At each rear corner of a robot's upper body, one part must hold up the top deck, carry the rear cover and mount a motor driver board. Measure from the shelf's top face (height), the plane of the cover's boss tips (forward) and the part's own middle (sideways).

- Shelf: M4 threads 37 forward, ±10. It ends 2 forward of the plane and 30 outboard. Two M6 button heads, 10.5 across, stand on it 17 forward, 27 and 46 inboard.
- Deck: underside at 146, flat to 40 outboard, M4 screws 12 forward, ±30.
- Cover: M4 screws from behind at ±28, height 124, and in the middle at height 21.
- Board: 78 wide, 84 high, holes 69 x 75, centred at height 77, parts facing forward.
- The body's wall stands 49 outboard.

Someone leaning on the deck puts 200 N on one corner. Indoors, occasionally damp. 1,000 a year, the same part left and right.

All the faces to be joined are level or upright, so one strip of 2 mm steel bent twice does the job: a foot on the shelf, an upright web in the cover's plane and a flange under the deck. It is laser cut, bent and zinc plated, and symmetrical, so it fits both sides.

The web is 84 mm wide to back the board. The nearer bolt head on the shelf reaches to 21.75 mm from the middle, so the foot narrows to 38 mm and clears it by 2.75 mm. That neck is the weak place: the deck presses 11 mm in front of the web, and 200 × 11 / 25.3 mm³ = 87 MPa, well under the steel's 235.

Nobody can reach in front of the web or under the flange with a spanner once the body is closed. Those five holes are therefore 5.4 mm, for self-clinching M4 nuts. Four 4.2 mm holes take pressed standoffs for the board.

CAD program (build123d, mm):

```python
"""Rear stay.
The shelf's top face is at z = 254, and heights here count from z = 0. The plane of the cover's boss tips is at x = 24, forward is -x, and the part's middle is at y = 0."""

from build123d import *

CLEAR = {3: 3.4, 4: 4.5, 5: 5.5, 6: 6.6, 8: 9}  # clearance holes
SHELL = 3  # formed wall
SEAM_X = 24
BODY_Z = 246
TOP_Z = 403
SHELF_Z, SHELF = BODY_Z + SHELL, 5
SHELF_TOP = SHELF_Z + SHELF
BRACKET = 2
CLINCH = {4: (5.4, 7.9, 2), 5: (6.4, 8.7, 2), 6: (8.7, 11, 4)}  # self-clinching nuts: hole, body, height
STAY_Y, STAY_HALF, STAY_FOOT = 268, 42, [(-13, -10), (-13, 10)]
SOCKETS = [(12, STAY_Y - 30), (12, STAY_Y + 30)]
COVER_SCREWS = [(-28, 378), (28, 378), (0, 275)]  # from the stay's middle, height
BOARD_EDGE = 4.5
DRIVER_BOARD, DRIVER_Z = (78, 84), 331


def outline(points, radius=0):
    """A polygon; a third number rounds that corner, radius all the others."""
    turn = sum(a[0] * b[1] - b[0] * a[1] for a, b in zip(points, [*points[1:], points[0]]))
    points = points if turn > 0 else points[::-1]
    face = Face(Wire.make_polygon([p[:2] for p in points]))
    for p in points:
        if r := p[2] if len(p) > 2 else radius:
            face = face.fillet_2d(r, [face.vertices().sort_by_distance((*p[:2], 0))[0]])
    return face


def holes(points, d, z0, z1):
    """Upright holes from z0 to z1 in the piece that is being built."""
    add([rod((p[0], p[1], z0), (0, 0, 1), d, z1 - z0) for p in points], mode=Mode.SUBTRACT)


def bores(starts, way, d, length):
    """Holes that run one way from these points, in the piece that is being built."""
    add([rod(p, way, d, length) for p in starts], mode=Mode.SUBTRACT)


def rod(at, way, d, length):
    return Solid.make_cylinder(d / 2, length, Plane(origin=at, z_dir=way))


def strip(points, t):
    """The section of bent sheet along these points of its middle; every bend has an inside radius of 1.5 t."""
    points = [Vector(p) for p in points]
    ways = [(b - a).normalized() for a, b in zip(points, points[1:])]
    left, right = [], []
    for p, a, b in zip(points, [ways[0], *ways], [*ways, ways[-1]]):
        out = Vector(-a.Y - b.Y, a.X + b.X) * (t / 2 / (1 + a.dot(b)))
        turn = a.cross(b).Z
        for edge, side in ((left, 1), (right, -1)):
            edge.append(((p + out * side).X, (p + out * side).Y, (1.5 * t if turn * side > 0 else 2.5 * t) if abs(turn) > 1e-6 else 0))
    return outline(left + right[::-1])


def grid(width, height, centre=(0, 0)):
    return [(centre[0] + i * width / 2, centre[1] + j * height / 2) for i in (-1, 1) for j in (-1, 1)]


def board_holes(size):
    return grid(size[0] - 2 * BOARD_EDGE, size[1] - 2 * BOARD_EDGE)


STANDOFF_HOLE = 4.2

x, top = SEAM_X - BRACKET / 2, TOP_Z - SHELL
with BuildPart() as stay:
    with BuildSketch(Plane.XZ):
        add(strip([(-21, SHELF_TOP + BRACKET / 2), (x, SHELF_TOP + BRACKET / 2), (x, top - BRACKET / 2), (3, top - BRACKET / 2)], BRACKET))
    extrude(amount=50, both=True)
    with BuildSketch(Plane.YZ):
        half = [(19, SHELF_TOP), (19, SHELF_TOP + 10, 3), (STAY_HALF, SHELF_TOP + 35, 8), (STAY_HALF, top - 14, 3), (STAY_HALF - 4, top - 9, 3), (STAY_HALF - 4, top)]
        add(outline([*half, *[(-p[0], *p[1:]) for p in reversed(half)]]))
    extrude(amount=40, both=True, mode=Mode.INTERSECT)
    holes(STAY_FOOT, CLEAR[4], SHELF_TOP, SHELF_TOP + BRACKET)
    holes([(x, y - STAY_Y) for x, y in SOCKETS], CLINCH[4][0], top - BRACKET, top)
    bores([(SEAM_X, y, z) for y, z in COVER_SCREWS], (-1, 0, 0), CLINCH[4][0], BRACKET)
    bores([(SEAM_X, y, DRIVER_Z + z) for y, z in board_holes(DRIVER_BOARD)], (-1, 0, 0), STANDOFF_HOLE, BRACKET)

result = stay.part
```
